In a robot's roll joint, four 6 mm leads go from a loose coil into the gap between two tubes that turn together by 150 degrees each way. The outer tube is 45 mm outside and 42 inside; the inner is 29 mm outside and runs on through the coil. Measured back from the outer tube's end, the coil's four layers lie at 30, 37, 44 and 51 mm, and a fixed wall stands at 57. The part must turn with the tubes, hold each lead at the start of its layer, 24 mm from the axis, and guide it into the gap without a sharp bend or a rub. The leads pull only lightly. It works dry and indoors, and 300 a year are wanted.

The leads have to change from running round the axis to running along it, within 56 mm. That takes an open, curved shape, which at 300 a year is cheapest sintered from PA12 powder, with no mould.

The body is a sleeve over the inner tube, with 0.25 mm of play. A 20 mm spigot is bonded into the outer tube, and a shoulder stops against the tube's end. The sleeve spans only 210 degrees. Through the open 150 the leads dive side by side into the gap between the tubes.

At one edge of the opening stands a comb with four round seats, 7 mm apart. Each seat is 5.8 mm wide and opens to about 4.2 at the rim, so a 6 mm lead snaps in and is gripped. The coil's movement ends there, and the leads lie still in the tubes. Where the coil begins, the leads flex against the seats' ends. Square edges would chafe them, so these ends are rounded by 0.5 mm; at the bottom of each seat the round runs out on the sleeve, which lies only 0.1 mm lower.

CAD program (FreeCAD, mm):

```python
"""Lead drum.

The axis is z, which runs into the outer tube; that tube's end lies at z = 94. An X in a name is a place along z.
"""

import math
import FreeCAD as App
import Part
from FreeCAD import Vector

J4_TUBE_D = 45
J4_TUBE_WALL = 1.5
J4_TUBE_X = (94, 219)
TORCH_TUBE_D = 29
DRUM_X, DRUM_R, DRUM_WINDOW, DRUM_COMB = (38, 114), 21, (72, 222), 18  # the leads are clipped in the comb, which starts at the window's second edge, and dive through the window; degrees from +x to +y
DRUM_LEADS = [(84 + 21 * k, 43 + 7 * k) for k in range(4)]  # each lead's angle in the tube and its z in the comb
WRIST_LEAD_D = 6
SEAT_ROUND = 0.5  # on the seats' ends toward the coil, where the leads flex


def chamfered(profile):
    points = []
    for k, corner in enumerate(profile):
        sides = (profile[k - 1], profile[(k + 1) % len(profile)]) if len(corner) > 2 else ()
        points += [tuple(c + (s - c) * corner[2] / math.dist(side[:2], corner[:2]) for c, s in zip(corner[:2], side)) for side in sides] or [corner]
    return points


def polygon(points):
    return Part.makePolygon([Vector(x, y, 0) for x, y in points + points[:1]])


def revolved(wires, angle):
    face = Part.makeFace(wires, "Part::FaceMakerBullseye")
    return face.transformed(edge.toMatrix()).revolve(Vector(0, 0, 0), Vector(0, 0, 1), angle)


(rear, front), bore, shoulder, spigot = DRUM_X, TORCH_TUBE_D / 2 + 0.25, J4_TUBE_X[0], J4_TUBE_D / 2 - J4_TUBE_WALL - 0.15
lead_r, comb_end = DRUM_R + WRIST_LEAD_D / 2, DRUM_LEADS[-1][1] + 5
edge = App.Placement(Vector(0, 0, 0), App.Rotation(Vector(0, 0, 1), DRUM_WINDOW[1]) * App.Rotation(Vector(1, 0, 0), 90))

# the comb, at first so high that its seats are whole holes, which are rounded before the sleeve closes in under them
outline = polygon([(DRUM_R - 1, rear), (lead_r + 4, rear), (lead_r + 4, comb_end), (DRUM_R - 1, comb_end)])
seats = [Part.Wire(Part.makeCircle(WRIST_LEAD_D / 2 - 0.1, Vector(lead_r, x, 0))) for _, x in DRUM_LEADS]
comb = revolved([outline] + seats, DRUM_COMB)
seat_ends = [e for e in comb.Edges if e.isClosed() and e.CenterOfMass.y < -0.8 * lead_r]
comb = comb.makeFillet(SEAT_ROUND, seat_ends)
comb = comb.common(Part.makeCylinder(lead_r + 2, 2 * front))  # the rim, where the seats open

sleeve = revolved([polygon(chamfered([(bore, rear), (DRUM_R, rear), (DRUM_R, shoulder - 4), (J4_TUBE_D / 2, shoulder - 2), (J4_TUBE_D / 2, shoulder), (spigot, shoulder), (spigot, front, 1), (bore, front, 2)]))], 360 + DRUM_WINDOW[0] - DRUM_WINDOW[1])

result = sleeve.fuse(comb).removeSplitter()
Part.show(result)
```
